Propeller blade for a survey drone, for the two rotors that turn clockwise seen from above. Two blades make a propeller. Each swings on its own pivot so that it folds along the arm.

- Pivot: 5 mm shoulder, parallel to the shaft and 24 mm from it.
- Space for the root: 4.9 mm between slip washers of 12 mm diameter. A wave washer over the upper one gives way by up to 0.45 mm.
- The blade must swing at least 90° either way.
- The nearest other shaft is 592 mm away at propeller height and carries an equal propeller.
- Each propeller lifts 44 N at 4,300 rpm with 1.3 N m, and 22 N in the hover.
- At full speed a blade pulls on its pivot with about 560 N.
- Rain, grit, frost.
- 80,000 a year of this hand.

A twisted, tapering blade at this volume is injection moulded, in PA6-GF30 for stiffness.

It reaches 242 mm from the pivot, which makes a propeller of 533 mm and leaves 59 mm to the next disc. The pitch angle falls from 24° near the root to under 9° at the tip. Over the outer two thirds the blade thus advances 255 to 295 mm a turn, and most of its length works at a similar angle to the air. The chord is widest, about 50 mm, a fifth of the way out. Camber is about 6% of the chord: the section's line is arched by 4.8%, and most of the thickness lies above it. Both edges keep 0.9 mm so that the mould fills.

The root is a 4.9 mm flat eye, 16 mm wide, with a 5.2 mm hole. The pull stresses it by 560 / (10.8 × 4.9) = 11 MPa. Lift of 22 N some 160 mm out could add about 80 MPa in bending, so the eye is the place to watch in spin tests.

The model, in build123d:

```python
"""Clockwise blade."""

from math import radians, tan
from build123d import *

BLADE_ROOT_T = 4.9
BLADE_ROOT_R = 8
PIVOT_D = 5
BLADE = [  # from the pivot, leading edge, trailing edge, pitch angle, thickness, drop
    (3, 6.8, -6.8, 0, 1.8, 0), (12, 9.5, -13, 6, 2.6, 0), (22, 11, -22.5, 17, 3.4, 0.8), (34, 11.5, -31.5, 23, 3.8, 1.6),
    (50, 12, -33.5, 24, 3.8, 2), (80, 11.5, -29, 22, 3.5, 1.8), (120, 10, -23.5, 18, 3, 1.5), (160, 8.5, -19, 14, 2.5, 1.2),
    (195, 7, -15, 11.5, 2.1, 1), (218, 5.5, -13.5, 10, 1.8, 1), (232, -0.5, -15.5, 9, 1.5, 1), (242, -11, -18.5, 8.7, 1.2, 1)]
BLADE_LAND = 0.9
BLADE_CAMBER = 0.048  # of the chord, to which the thickness above the line adds: a rotor lifts 44 N at 4,300 rpm and 1.3 N m


def circles(d, at=((0, 0),)):
    with BuildSketch() as sketch:
        with Locations(*at):
            Circle(d / 2)
    return sketch.sketch


def prism(sketch, start, end, angle=0, on=Plane.XY):
    """The sketch drawn from start to end along the plane's normal; it narrows by the draft angle on its way."""
    solids, way = [], Vector(0, 0, end - start)
    for face in sketch.faces():
        with BuildPart() as part:
            extrude(face, way.length, dir=way)
            if angle:
                draft(part.faces().sort_by(Axis.Z)[1:-1], Plane((0, 0, 0), z_dir=way), angle)
        solids.append(on.offset(start).location * part.solid())
    return Part(solids)


def pad(*extrusion, **more):
    add(prism(*extrusion, **more))


def pocket(*extrusion, **more):
    add(prism(*extrusion, **more), mode=Mode.SUBTRACT)


AEROFOIL = ((0, 0), (0.1, 0.62), (0.33, 1), (0.65, 0.68), (1, 0))  # share of the chord, share of thickness and camber


def camber_line(row, hand):
    """From the leading to the trailing edge at one station; hand is 1 for anticlockwise."""
    x, *edges, pitch, _, drop = row
    lead, trail = (Vector(x, hand * y, y * tan(radians(pitch)) - drop) for y in edges)
    arch = Vector(0, 0, BLADE_CAMBER * (trail - lead).length * min(1, x / BLADE[3][0]))
    return [lead + (trail - lead) * t + arch * h for t, h in AEROFOIL]


def aerofoil(row, hand):
    line, land, body = camber_line(row, hand), Vector(0, 0, BLADE_LAND / 2), Vector(0, 0, row[4] - BLADE_LAND)
    back = [at + land + body * 0.8 * h for at, (_, h) in zip(line, AEROFOIL)]
    face = [at - land - body * 0.2 * h for at, (_, h) in zip(line, AEROFOIL)]
    return Face(Wire([Edge.make_spline(back), Edge.make_line(back[-1], face[-1]), Edge.make_spline(face[::-1]), Edge.make_line(face[0], back[0])]))


hand = -1

with BuildSketch() as tang:
    Circle(BLADE_ROOT_R)
    with Locations((11, 0)):
        Ellipse(17, 7)
with BuildPart() as part:
    loft([aerofoil(row, hand) for row in BLADE])
    pad(tang.sketch, -BLADE_ROOT_T / 2, BLADE_ROOT_T / 2)
    pocket(circles(PIVOT_D + 0.2), -BLADE_ROOT_T, BLADE_ROOT_T)

result = part.part
```
